The sprayer's electronics sit on a small deck that lies across the service opening in the body's top plate.

Origin is the opening's centre, y to the rear. The opening is 44 mm wide from y = -103 to 103 and widens to 102 mm between y = -51 and 51, with cut corners. M3 screws hold the deck at (±27, ±83), through the plate into spacers below. On top, stuck down with tape, go a flight controller 44 × 66 mm at the centre, a regulator 50 × 28 mm at y = -62 and a receiver 40 × 24 mm at y = 62; together they weigh 145 g. Leads come up from below at both sides of the controller and at both ends. The whole deck must lift off with its units for work beneath.

It is under a canopy, but damp reaches it. 300 a year.

A flat strip does it: 2 mm 7075-T6, laser-cut and anodised, held by four screws that free everything underneath.

I make it 50 mm wide, the width of the regulator. That overlaps the 44 mm part of the opening by 3 mm on each side, so the ends rest on the plate and only the middle 102 mm spans free. For 145 g, 2 mm is ample there. In the wide part about 26 mm stays open on each side for the controller's leads.

The length is 176 mm. All three units fit in a row with gaps for their plugs, and 15 mm of the opening stays free at each end for the other leads.

The screws stand outside the strip's width, so each end has a pair of round ears, 10 mm wide and 64 mm over both, with 3.4 mm holes. Small 1.5 mm fillets join them to the strip.

The part in build123d (millimetres):

```python
"""Avionics deck."""

from build123d import *

CUT = Mode.SUBTRACT
M3_CLEAR = 3.4
PLATE_T = 2
LID_W = 50
LID_L = 176
LID_SCREWS = [(x, y) for x in (-27, 27) for y in (-83, 83)]

with BuildPart() as deck:
    with BuildSketch() as plan:
        Rectangle(LID_W, LID_L)
        ears_x, ears_y = LID_SCREWS[-1]
        with GridLocations(0, 2 * ears_y, 1, 2):
            SlotCenterToCenter(2 * ears_x, LID_L - 2 * ears_y)
        fillet([v for v in plan.vertices() if abs(v.X) < ears_x - 1 and abs(v.Y) < ears_y], 1.5)
        with Locations(*LID_SCREWS):
            Circle(M3_CLEAR / 2, mode=CUT)
    extrude(amount=PLATE_T)

result = deck.part
```
